Two wrist joints of a 16 kg robot arm share this housing. It holds its own drive and hangs on the output of the drive before it, with 70 N m at peak.

Own drive, from the turning seam along the joint axis: gear Ø80 with twelve M3 threads on Ø74, and a flange behind it that ends at 36; motor body Ø67 beyond; driver board Ø76 at 98.5, cut out to Ø12 round the cap's screws; cap at 110 with four M2.5 screws on Ø81 at 45°. The gear's screws are driven from the cap end. At the seam the next link's Ø79 spigot reaches 11.8 into us and turns there; its lip seal needs a Ø80 bore to run in.

Previous drive: its axis crosses ours at right angles, 60 from the seam. Its housing ends 54 from our axis, in a Ø80 bore that must turn round us with a lip seal between. Inside is its output flange, Ø71.96, front face at 54 and 11.8 long, with twelve radial M3 threads from 15°, 7.5 from that face, and a slot for a Ø3 dowel at radius 33.5, on our seam's side. Cables pass through its centre, and sixteen M3 screw heads on Ø54 stand 3 proud of its front face.

IP54. 2,000 a year.

The drive wants a barrel and the previous joint a neck at right angles, so the housing is a T: Ø89 and Ø88, blended at 8 mm. The neck is hollow to Ø78 behind a Ø62 opening, which needs a sand core; A356 is gravity cast round it and then milled from three sides. The twelve radial holes at the neck's end are drilled with the part indexed round the neck's axis.

The neck ends in a spigot of Ø79 that reaches into the previous housing. The output flange slides into its Ø72 bore against a shoulder, and countersunk screws clamp it radially. Once the joint is closed, the previous housing hides them. The neck stops at 53.5, which leaves a 0.5 mm seam.

The lip seal's groove thins the spigot to 2.2 mm. The torque passes there: 70,000 / (2π × 37.1² × 2.2) = 3.7 MPa. Our own drive's 70 N m bends the neck at the same place: 70,000 / (π × 37.1² × 2.2) = 7.4 MPa. A356 hardened to T6 yields at about 165 MPa, so the thin wall is safe.

In the barrel a 5 mm shoulder holds the gear. Lanes of Ø12 are milled down the wall for its screws and leave 3.25 mm of metal.

CAD program (CadQuery, mm):

```python
"""Wrist housing."""

import math
import cadquery as cq

LEAD = 0.5  # lead-in chamfer
SEAM = 0.5  # gap between two links that turn
PITCH = {2: 0.4, 2.5: 0.45, 3: 0.5, 4: 0.7, 5: 0.8, 6: 1}
CLEAR = {2: 2.4, 2.5: 2.9, 3: 3.4, 4: 4.5, 5: 5.5, 6: 6.6, 8: 9}
SUNK_HEAD = 2.24  # ISO 10642 head, in thread diameters
SUNK_BELOW = 0.3
LANE_DEPTH = 0.5  # a lane is milled down the cast wall to each of the drive's screws
SPOT_FACE = 1
SEAL_GROOVE = (1, 3.2)
GROOVE_DEPTH = 1.3
BOSS_D, BOSS_DEPTH = 10, 14  # for the cap screws
MARK_D = 2
MARK_LENGTH = 3


def polar(radius, angle):
    return radius * math.cos(math.radians(angle)), radius * math.sin(math.radians(angle))


def screw_circle(count, circle, first=0):
    """The points of a screw circle: count, circle diameter and the angle of the first."""
    return [polar(circle / 2, first + 360 * k / count) for k in range(count)]


# z runs from the turning seam to the cap, x along the housing's neck.
d, length, neck_at = 89, 110, 60
cap_m, cap_screw, cap_seat = 2.5, 8, 2.2
cap_points = screw_circle(4, 81, 45)
lane_d, room_d, shoulder_thick = 12, 81.5, 5
port_bore, flange_d, flange_thick, dowel = 62, 72, 5, (3, 8)
rim_m, rim_count, rim_first, rim_at = 3, 12, 15, 7.5
gear_d, gear_front, gear_length, spline_length = 80, 5, 26.5, 7.5
gear_m, gear_count, gear_circle = 3, 12, 74
carrier_d, carrier_flange = 67, 4.5

spigot_d = gear_d - 1
carrier_way = carrier_d + 0.6
flange_front = gear_front - flange_thick
race_front = gear_front + spline_length
spigot_top = race_front - 0.7
gear_rear = gear_front + gear_length
shoulder = gear_rear + carrier_flange
shoulder_top = shoulder + shoulder_thick
dowel_at = (-(flange_d + port_bore) / 4, 0)

neck_d, neck_length, neck_blend, neck_wall, neck_bored = 88, 54, 8, 5, 7
CAST_WALL, CAST_FILLET = 5, 2


def turned(corners, on=cq.Plane.XY()):
    """Revolves a section, given by its corners (diameter, z), about the z axis of a plane."""
    section = cq.Workplane(cq.Plane(on.origin, on.xDir, -on.yDir))
    return section.polyline([(across / 2, z) for across, z in corners]).close().revolve(360, (0, 0), (0, 1))


def holes(points, across, z0, z1, on=cq.Plane.XY()):
    """Holes along the z axis of a plane, from z0 to z1."""
    return cq.Workplane(on).workplane(offset=min(z0, z1)).pushPoints(points).circle(across / 2).extrude(abs(z1 - z0))


def mark_points(across, angle):
    return [polar(across / 2, angle), polar(across / 2, angle + 180)]


end = cq.Plane((neck_length, 0, neck_at), (0, 0, 1), (1, 0, 0))
neck_root = cq.Plane((0, 0, neck_at), (0, 0, 1), (1, 0, 0))

# Barrel and neck with their blend, running on past all three ends
past = 40
tee = (
    cq.Workplane(cq.Plane((0, 0, -past), (-1, 0, 0), (0, 0, 1)))
    .circle(d / 2)
    .extrude(length + 2 * past)
    .union(cq.Workplane(neck_root).circle(neck_d / 2).extrude(neck_length + past))
    .edges()
    .filter(lambda e: e.geomType() not in ("LINE", "CIRCLE"))
    .fillet(neck_blend)
)

# The cored room behind the gear's shoulder and in the neck
barrel = (
    cq.Workplane(cq.Plane((0, 0, shoulder_top), (-1, 0, 0), (0, 0, 1)))
    .circle(room_d / 2)
    .extrude(length + 10 - shoulder_top)
    .edges("<Z")
    .fillet(CAST_FILLET)
)
above_shoulder = cq.Workplane("XY", origin=(0, 0, shoulder_top)).box(2 * d, 2 * d, d, centered=(True, True, False))
room = (
    cq.Workplane(neck_root)
    .circle(neck_d / 2 - CAST_WALL)
    .extrude(neck_length - neck_wall)
    .intersect(above_shoulder)
    .edges("|X")
    .edges("<Z")
    .fillet(2 * CAST_FILLET)
    .faces(">X")
    .edges()
    .fillet(CAST_FILLET)
    .union(barrel)
    .cut(holes(cap_points, BOSS_D, length - BOSS_DEPTH, length + 10))
)

# Skin, room, gear seat, screw circles and zero marks
extent = cq.Workplane("XY", origin=(neck_length - SEAM - d, 0, 0)).box(2 * d, 2 * d, length, centered=(True, True, False))
gear_seat = turned([
    (0, 0), (gear_d + 2 * LEAD, 0), (gear_d, LEAD), (gear_d, shoulder),
    (carrier_way, shoulder), (carrier_way, shoulder_top), (0, shoulder_top)])
gear_points = screw_circle(gear_count, gear_circle)
lane_points = screw_circle(gear_count, room_d - lane_d + 2 * LANE_DEPTH)
thread_depth = cap_screw - cap_seat + 2 * PITCH[cap_m]  # a blind thread goes two pitches past the screw's tip
housing = (
    tee.intersect(extent)
    .cut(room)
    .cut(gear_seat)
    .cut(holes(gear_points, CLEAR[gear_m], shoulder, shoulder_top))
    .cut(holes(lane_points, lane_d, shoulder_top - SPOT_FACE, length))
    .cut(holes(cap_points, cap_m, length, length - thread_depth))
    .cut(holes(mark_points(d, 0), MARK_D, 0, MARK_LENGTH))
)

# The end of a link that takes an output flange
spigot = turned([
    (port_bore, -neck_wall), (spigot_d - 4, -neck_wall), (spigot_d - 4, -SEAM), (spigot_d, -SEAM),
    (spigot_d, spigot_top - LEAD), (spigot_d - 2 * LEAD, spigot_top), (port_bore, spigot_top)], end)
socket = turned([
    (0, spigot_top), (flange_d + 2 * LEAD, spigot_top), (flange_d, spigot_top - LEAD), (flange_d, flange_front),
    (port_bore, flange_front), (port_bore, -neck_wall), (0, -neck_wall)], end)

# Seal groove, countersunk radial holes and dowel hole of a spigot
root = spigot_d - 2 * GROOVE_DEPTH
groove = turned([(root, SEAL_GROOVE[0]), (gear_d, SEAL_GROOVE[0]), (gear_d, SEAL_GROOVE[1]), (root, SEAL_GROOVE[1])], end)
clear, mouth = CLEAR[rim_m], SUNK_HEAD * rim_m
wall = (spigot_d - flange_d) / 2 + 1
sink = (
    cq.Workplane("XY")
    .polyline([(1, 0), (1, mouth / 2 + 1), ((clear - mouth) / 2, clear / 2), (-wall, clear / 2), (-wall, 0)])
    .close()
    .revolve(360, (0, 0), (1, 0))
    .val()
)
rim_screws = (
    cq.Workplane(end)
    .workplane(offset=rim_at)
    .polarArray(spigot_d / 2 - SUNK_BELOW, rim_first, 360, rim_count)
    .eachpoint(lambda place: sink.moved(place), True)
)

result = (
    housing.union(spigot)
    .cut(socket)
    .cut(holes([(0, 0)], port_bore, 0, -neck_bored, end))
    .cut(groove)
    .cut(rim_screws)
    .cut(holes([dowel_at], dowel[0], flange_front, flange_front - dowel[1] / 2, end))
    # The marks on a link that meet those of the housing when the joint stands at zero.
    .cut(holes(mark_points(neck_d, 90), MARK_D, -SEAM, -SEAM - MARK_LENGTH, end))
)
```
